The rear swing arm of a robot vehicle pivots on one long cross shaft. An M10 x 230 screw runs through the whole joint, and this piece surrounds the screw.

What it has to do:

- Fill the space between the arm's two side plates, 200 mm apart, less a 0.5 mm shim at each end.
- Withstand the screw's tightening to 30 N m, so that plates, shims and this piece turn as one.
- Serve as journal for two unlubricated acetal bushes, bore 16.04 mm as fitted, one at each end of a boss on the frame. Nothing touches it in between.
- Carry about 1.4 kN across the axis, with 8° of movement.
- Resist rust in damp, dusty air.

Three are needed each year.

A long screw alone would bend, and the side plates would be drawn together. A stiff tube, 199 mm long, takes the squeeze instead and gives the bushes a hard surface.

I choose 304 stainless precision tube, 16 x 2.5 mm, faced at both ends and ground outside to 15.95 mm. The 11 mm bore is the tube's own. Drilling a closer bore through 199 mm would be slow, and the side plates' holes already locate the screw.

The screw pulls with about 15 kN. With an outer chamfer of only 0.25 mm, the end faces keep 92 mm² and see about 160 MPa, which is under the yield strength of some 205 MPa. Buckling is no concern: the tube's elastic buckling load is more than 100 kN.

The model, in CadQuery:

```python
"""Swing tube."""

import cadquery as cq

EDGE = 0.5  # lead-in chamfer
PIVOT_TUBE_D = 15.95
THRUST_SHIM = 0.5
SWING_X = 100
SWING_TUBE_BORE = 11

SWING_TUBE_L = 2 * SWING_X - 2 * THRUST_SHIM

length = SWING_TUBE_L
bore = SWING_TUBE_BORE

# Its ends are left full, to spread the screw's squeeze.
tube = (
    cq.Workplane("XY")
    .circle(PIVOT_TUBE_D / 2)
    .extrude(length / 2, both=True)
    .faces("<Z or >Z")
    .edges()
    .chamfer(EDGE / 2)
    .cut(cq.Workplane("XY").circle(bore / 2).extrude(length, both=True))
)

result = tube
```
